- Keeps three sauce bottles upright beside a cabinet wall.
- Datum: the inner face of the wall, level with the middle bottle.
- Bottles: 72 mm in diameter, 200 mm high, up to 0.75 kg each. Their axes stand 49.5 mm from the wall, 80 mm apart.
- They rest on a rack that reaches 104.5 mm from the wall; this piece only stops them tipping.
- To change a bottle, staff lift it straight up by at most 110 mm, then out.
- The wall is 1.5 mm sheet steel, welded and painted as one with whatever is fixed to it.
- A 20 mm square steel post stands upright against the wall, its near face 128 mm from the datum toward the kiosk's front.
- Sticky drips, wiped off with a wet cloth.
- One in each kiosk, 300 a year.

The rack takes the weight, so a single plate with three holes is enough. I cut it by laser from 2 mm DC01, the same kind of steel as the wall, weld one long edge to the wall and coat it with the cabinet. It has no bends and no screws to trap sauce.

The plate is 256 × 96.5 mm, a little short of the rack's front edge. One end just meets the post, so the plate can't grow that way. The holes are 73 mm, which gives each bottle 0.5 mm a side. They leave 7 mm of metal between bottles, 10.5 mm at the free edge and 13 mm at the wall.

I set it 100 mm above the rack, half the bottle's height. There it holds the bottle well, and a lift of 110 mm still brings the base clear of the plate.

The part in CadQuery (millimetres):

```python
"""Bottle holder. The wall's inner face is at x = 489.5, the middle bottle's axis at y = 510, and the plate's underside at z = 0; -Y is toward the kiosk's front."""

import cadquery as cq


def row(count, pitch, middle=0):
    return [middle + (k - (count - 1) / 2) * pitch for k in range(count)]


SKIN = 1.5
SHEET = 2
WIDTH = 982
HALF = WIDTH / 2
WALL = HALF - SKIN  # inside of the side walls
SAUCE_RACK_X = 385
SAUCE_Y = row(3, 80, 510)
BOTTLE_X = 440
BOTTLE_D = 72

X0 = SAUCE_RACK_X + 8
Y0 = SAUCE_Y[0] - 48
Y1 = SAUCE_Y[2] + 48

result = (
    cq.Workplane("XY")
    .moveTo((X0 + WALL) / 2, (Y0 + Y1) / 2)
    .rect(WALL - X0, Y1 - Y0)
    .extrude(SHEET)
    .cut(
        cq.Workplane("XY")
        .pushPoints([(BOTTLE_X, y) for y in SAUCE_Y])
        .circle((BOTTLE_D + 1) / 2)
        .extrude(SHEET)
    )
)
```
